The electrics of a palletizing station are wired on a bench and go into the cabinet as one unit. This is the plate that they sit on. It hangs upright and carries 12.7 kg.

Datum: the plate's centre, across and up.

- It stands on four M6 posts, 15 high, at (±230, ±295).
- Units with M4 screws, as centre and screw rectangle: 48 V supply (−85, 185), 262 x 192; controller (−130, −15), 184 x 144; lift drive (170, 170), 39 x 184; conveyor drive (98, 170), 52 x 156; braking shunt (8, −15), 44 x 164; filter (74, −30), 39 x 114.
- Mounting rails with M4 screws at (±213, −225), and at (112, −15) and (228, −15).
- It enters by a doorway 534 wide. Units are replaced from the front.
- Drives and filter need a conducting seat.
- 300 a year.

Units must come off from the front while the plate hangs, so nothing may need a spanner behind it. Each M4 screw gets a pressed-in nut in a 5.4 mm hole: 24 for the units and four for the rails. Threads cut straight into the sheet would have fewer than three turns.

The plate is 490 x 620 x 2. That leaves 15 mm from the post screws to the edges, and passes the doorway with 44 mm to spare. With the plate's own 4.8 kg, the four posts carry about 43 N each, so the sheet needs no folded edges and stays a flat laser cutting.

I use galvanised steel and leave it unpainted. Paint would insulate the filter and the drives from the plate, and would have to be scraped off at every screw. The four 6.6 mm corner holes take the M6 screws.

CAD program (build123d, mm):

```python
"""Back plate. Carries the electrics on z = 0"""

from build123d import *

Z = Vector(0, 0, 1)
CUT = Mode.SUBTRACT
SIDES = (1, -1)
CLEAR = {3: 3.4, 4: 4.5, 5: 5.5, 6: 6.6, 8: 9, 10: 11}
CLINCH = {4: (5.4, 7.9, 2), 6: (8.7, 11, 4)}
BACK_PLATE = (490, 620, 2)
PLATE_UNITS = {
    "Bus supply": ((-85, 185), (278, 178, 64)),
    "Controller": ((-130, -15), (200, 130, 60)),
    "Lift drive": ((170, 170), (55, 170, 150)),
    "Conveyor drive": ((98, 170), (68, 142, 130)),
    "Brake shunt": ((8, -15), (60, 150, 35)),
    "Mains filter": ((74, -30), (55, 100, 45)),
}
DIN_RAILS = {"Mounting rail": ((0, -225), 440), "Short rail": ((170, -15), 130)}


def grid_of(long, wide, z=0):
    return [Vector(i * long / 2, j * wide / 2, z) for i in SIDES for j in SIDES]


def facing(points, way):
    return [Plane(Vector(p), z_dir=way).location for p in points]


def rod(points, diameter, long, way=Z, mode=Mode.ADD):
    with Locations(*facing(points, way)):
        Cylinder(diameter / 2, long, align=(Align.CENTER, Align.CENTER, Align.MIN), mode=mode)


def drill(points, diameter, deep, way=Z):
    """Holes from points on a face that looks along way."""
    rod(points, diameter, deep, -Vector(way), CUT)


def oblong(long, wide, radius=0, plane=Plane.XY, at=((0, 0),)):
    with BuildSketch(plane) as sketch:
        with Locations(*at):
            RectangleRounded(long, wide, radius) if radius else Rectangle(long, wide)
    return sketch.sketch


def unit_screws(name, z=0):
    (u, v), (wide, high, _) = PLATE_UNITS[name]
    return [p + Vector(u, v) for p in grid_of(wide - 16, high + 14, z)]


def back_screws(z=0):
    return grid_of(BACK_PLATE[0] - 30, BACK_PLATE[1] - 30, z)


def din_screws(z=0):
    return [Vector(u + k * (long / 2 - 7), v, z) for (u, v), long in DIN_RAILS.values() for k in SIDES]


wide, high, thick = BACK_PLATE
with BuildPart() as part:
    extrude(oblong(wide, high, 5), -thick)
    drill(back_screws(), CLEAR[6], thick)
    drill([p for name in PLATE_UNITS for p in unit_screws(name)] + din_screws(), CLINCH[4][0], thick)

result = part.part
```
